Design the shaft that carries a fan's rotor in two ball bearings. It turns at 2,435 rpm for 40,000 hours without service, level or upright. Drive torque goes from the magnets straight to the wheel, so none passes through here.

All positions are from the hub's outer face:
- 0 to 13 mm: hub bore, 12 mm H7, which must hold the shaft for good. The hub's neck continues to 22.5 mm with a 12.2 mm bore.
- 23 to 31 mm and 70 to 78 mm: inner rings of two 6001 bearings, 12 mm bore. They must slide on the shaft, because a spring between hub and first ring preloads them with 73 N.
- From 78 mm: a DIN 471 ring, 12 × 1, which bears on the second inner ring and keeps the rotor in.
- 85 mm: a fixed dust cap, not to be touched.

The rotor weighs 19 N, centred at 39 mm. Suction adds 30 N along the axis, away from the dust cap. Plan for 20,000 a year.

Two fits decide this shaft: tight in the hub, sliding in the bearings. The first 13 mm are 12.035 mm across, for 0.035 mm of grip in the hub. The rest is 11.99 mm, so the spring can push the inner rings along it. The thicker end still passes the hub's 12.2 mm neck.

I turn it from C45, harden it by induction and grind both diameters. The hard surface resists wear under rings that are not pressed on.

Bending is slight. With the shaft level, the moment where it leaves the hub's grip is 19 N × 26 mm = 494 N·mm, which gives 3 MPa. The bearing bore sets the diameter, not strength.

The retaining ring's groove is 11.5 mm across and runs from 77.9 to 79 mm. Preload, weight and suction add up to 122 N on its 9 mm² wall, or 14 MPa. Another 3 mm of shaft backs that wall, and the end at 82 mm stays at least 2.5 mm from the cap. Both ends have 0.8 mm chamfers for assembly.

The model, in FreeCAD:

```python
"""Shaft."""

import FreeCAD as App
import Part
from FreeCAD import Vector

HUB_Z = 28
HUB_H = 13
SHAFT_D, SHAFT_L, HUB_GRIP, JOURNAL_PLAY = 12, 82, 0.035, 0.01  # H7/s6 in the hub; the inner rings slide under the spring
BEARING_W = 8
BEARING_Z = (51, 98)
GROOVE_D, GROOVE_W, CIRCLIP_T = 11.5, 1.1, 1  # DIN 471
CIRCLIP_Z = BEARING_Z[1] + BEARING_W
GROOVE_TOP = CIRCLIP_Z + CIRCLIP_T - HUB_Z


def tube(outer_d, inner_d, z, height):
    base = Vector(0, 0, z)
    solid = Part.makeCylinder(outer_d / 2, height, base)
    if inner_d > 0:
        solid = solid.cut(Part.makeCylinder(inner_d / 2, height, base))
    return solid


shaft = tube(SHAFT_D - JOURNAL_PLAY, 0, 0, SHAFT_L)
shaft = shaft.fuse(tube(SHAFT_D + HUB_GRIP, 0, 0, HUB_H)).removeSplitter()
ends = [e for e in shaft.Edges if min(abs(e.CenterOfMass.z), abs(e.CenterOfMass.z - SHAFT_L)) < 1e-4]
shaft = shaft.makeChamfer(0.8, ends)
shaft = shaft.cut(tube(SHAFT_D, GROOVE_D, GROOVE_TOP - GROOVE_W, GROOVE_W))

result = shaft
Part.show(result)
```
